Each electronic pipette has two keys that step the set volume up or down, so 40,000 are needed a year. The key works through an opening that follows its outline 0.2 mm outside, in a wall 1.8 mm thick, and presses a switch whose 3.5 mm button ends 3 mm below the wall's outer face and clicks at 1.6 N within 0.25 mm; it must stay captive and never hold the switch down. Measured from the button's axis there is room for 4.2 mm towards the opposite key, 6.4 mm away from it and 6.5 mm to each side, and the face is wiped with 70% ethanol.

The outline should tell up from down, so the key is an arrow about 7.7 mm long and 6.5 mm wide. That shape also stops it from turning in its opening.

It is injection moulded in ABS and parted on its flange; ethanol on ABS is to be tested.

The flange stands out 0.8 mm all round. With 0.2 mm of play in the opening, 0.6 mm still lies behind the wall, and the key is caught between wall and switch without any fastener. Between the wall's back and the button there is 3 - 1.8 = 1.2 mm. The flange is 1.0 mm thick, and the 0.2 mm left over keeps it from holding the switch down.

The top stands 0.9 mm above the face. After the 0.25 mm click it is still 0.65 mm proud, so the fingertip does not meet the wall first. Its edge is rounded to 0.7 mm.

CAD program (CadQuery, mm):

```python
"""Arrow key. Its underside, z = 0, lies on the switch's button, whose axis is at x = 0, y = 2.5; +y points away from the opposite key."""

import cadquery as cq

WALL = 1.8
KEY_PLAY = 0.2
KEY_DEPTH = 3
KEY_FLANGE = KEY_DEPTH - WALL - KEY_PLAY  # the play behind the wall keeps a switch from being held down


def key_outline(kind, grow=0):
    """An arrow pointing to +y or a side key bulging to +y, each standing on its straight edge."""
    if kind == "arrow":
        sketch = (
            cq.Workplane("XY")
            .moveTo(-3.2, 0)
            .radiusArc((0, 8.2), 10)
            .radiusArc((3.2, 0), 10)
            .close()
        )
    else:
        sketch = cq.Workplane("XY").moveTo(-7, 0).threePointArc((0, 4.3), (7, 0)).close()
    wire = sketch.val()
    wire = wire.fillet2D(1.1, wire.Vertices())
    outline = cq.Workplane("XY").add(wire).toPending()
    if grow:
        outline = outline.offset2D(grow)
    return outline


kind = "arrow"

key = key_outline(kind).extrude(KEY_DEPTH + 0.9).faces(">Z").edges().fillet(0.7)
flange = key_outline(kind, 0.8).extrude(KEY_FLANGE)

result = key.union(flange)
```
